An outdoor cabinet has a flat plastic lid, 5 mm thick, that rests on soft pads at its left and right. The pads' inner edges are 505 mm apart. People lean on the lid, and alone it would sag. Two stiffeners go under it, crosswise.

Each must carry 200 N at its middle and sag by less than 4 mm. It lies between two frame rails whose inner faces are 500 mm apart, and mustn't touch them when the lid is lifted off or set down a little askew. Its top needs a flat for tape 12 mm wide. Condensation forms there, and the lid is lifted by hand, so weight counts. Quantity: 400 a year.

A box section is stiff for its weight and has the flat top that the tape needs. I choose 15 × 15 × 1.5 tube in 6063-T6 aluminium, which is light and doesn't mind condensation. Its corner radii of 1 mm leave a flat of 13 mm.

At 480 mm long it clears each frame rail by 10 mm. Its ends stop 12.5 mm short of the pads, and the lid itself bridges that short gap. The tape there holds the rib's ends up in tension, which is to be tested.

The pads bear the load, so the span is the 505 mm between them. With 200 N in the middle the moment is 200 × 505 / 4 = 25.3 N m. The section modulus is 332 mm³, so the stress is 76 MPa, under half of yield. The sag is 200 × 505³ / (48 × 69,000 × 2,491) = 3.1 mm. Sawing to length is all the work: no holes, so nothing to drill and no screw heads in the lid.

CAD program (FreeCAD, mm):

```python
"""Lid rib."""

import FreeCAD as App
import Part
from FreeCAD import Vector

LID_RIB_LONG = 480
SPINE_H = 15
SPINE_R = 1
RIB_WALL = 1.5

outer = Part.makeBox(SPINE_H, SPINE_H, LID_RIB_LONG, Vector(-SPINE_H / 2, -SPINE_H / 2, 0))
long_edges = [e for e in outer.Edges if abs(e.Length - LID_RIB_LONG) < 1e-6]
outer = outer.makeFillet(SPINE_R, long_edges)

# the corner radius is less than the wall, so the bore has sharp corners
bore = SPINE_H - 2 * RIB_WALL
inner = Part.makeBox(bore, bore, LID_RIB_LONG + 2, Vector(-bore / 2, -bore / 2, -1))

result = outer.cut(inner)
Part.show(result)
```
